The rear of a granite measuring table rests on one steel cup on a jack screw. This part lies between cup and stone.

- The cup's top is flat and 124 mm across inside its chamfer.
- The stone above is flat and wider than the cup.
- The load is 10 kN from the bare table and 17 kN with the heaviest workpiece near the table's middle, straight down.
- It must spread the load without hard spots on the granite, and sink less than 0.5 mm more when the workpiece is set down.
- The jack can take up a thickness of up to 16 mm.
- Indoor use at 20 °C; 60 a year.

Steel straight on granite would bear on a few high spots. A rubber disc follows both faces, so I cut one from natural rubber sheet with a laser, which needs no tool for 60 a year.

The disc is 124 mm across and uses all of the cup's flat without hanging over its chamfer. Its area is 12,080 mm², so the bare table presses with 0.8 MPa and the full load with 1.4 MPa.

At 10 mm it is thin for its width. The rubber can bulge only at the rim, which keeps it stiff: I estimate that it sinks about 0.3 mm, still to be tested. The jack has room for this thickness and takes out the settling.

There is no hole or rim. The disc is glued to the cup, and the table simply rests on it.

The model, in CadQuery:

```python
"""Rear pad."""

import cadquery as cq

RUBBER_T = 10
REAR_CUP_D = 126

cup_d = REAR_CUP_D

pad = cq.Workplane("XY").circle((cup_d - 2) / 2).extrude(RUBBER_T)

result = pad
```
